Contact for the seven-way signal socket of a small servo motor. It joins the customer's plug to a wire inside the motor.

- Datum: the seating face of the socket's base, measured along the contact; plus is toward the plug.
- Plug side: the mating contact takes a 0.6 mm round, ending at +4.8 mm, which is 1 mm below the socket's rim.
- Socket body: glass-filled PBT from -1.7 to +1.1 mm. Contacts stand at least 2 mm apart. Behind the datum, the body's side face is only 0.85 mm from the nearest contact's axis.
- Wire side: five of the seven take a soldered AWG28 wire, with shrink sleeve over 2.4 mm of the contact behind the body; two are spare.
- Electrical: 5 V supply at up to 0.1 A, or data at about 0.03 A.
- Plugging pushes along the contact and unplugging pulls; it must not shift either way.
- Indoors at 40 °C, warmer inside the motor.
- 350,000 a year.

Current hardly matters here: 0.1 A through 0.283 mm² is 0.35 A/mm². The plug sets the 0.6 mm diameter, and holding the pin still is the real task.

A plain round wire would rely on the plastic's grip alone. I add a collar 1 mm in diameter and 0.5 mm long, and mould the socket round it. It lies near the middle of the wall, with 1.1 mm of plastic behind it and 1.2 mm ahead, so it resists both push and pull. At the pin nearest the side face it still leaves 0.85 - 0.5 = 0.35 mm of plastic; a much larger collar would break through.

The pin is 9 mm long. Of that, 2.5 mm stands out behind the body for the solder joint and the sleeve. Both ends have 0.15 mm chamfers, which lead the pin into the plug's contact and the sleeve over the tail.

C260 brass upsets well cold and takes solder. Heading forms the collar from 0.6 mm wire; turning would start from 1 mm bar and cut 64% of the section away over 8.5 mm. Gold plating keeps the contact from tarnishing at these small currents.

The part in build123d (millimetres):

```python
"""Signal pin. It stands along z, plug end up; z = 0 is its wire end, 4.2 mm behind the seating face of the socket's base."""

from build123d import *

SIGNAL_PIN_D = 0.6
SIGNAL_PIN_L = 9
PIN_CHAMFER = 0.15
PIN_COLLAR = (1, 3.6, 4.1)


def rounds(d, z0, z1, spots=((0, 0),), bore=0, taper=0, mode=Mode.ADD):
    """Discs or rings between two heights."""
    with BuildSketch(Plane.XY.offset(z0)) as circles:
        with Locations(*spots):
            Circle(d / 2)
            if bore:
                Circle(bore / 2, mode=Mode.SUBTRACT)
    extrude(circles.sketch, z1 - z0, taper=taper, mode=mode)


with BuildPart() as pin:
    rounds(SIGNAL_PIN_D, 0, SIGNAL_PIN_L)
    chamfer(pin.edges().filter_by(GeomType.CIRCLE), PIN_CHAMFER)
    rounds(*PIN_COLLAR)

result = pin.part
```
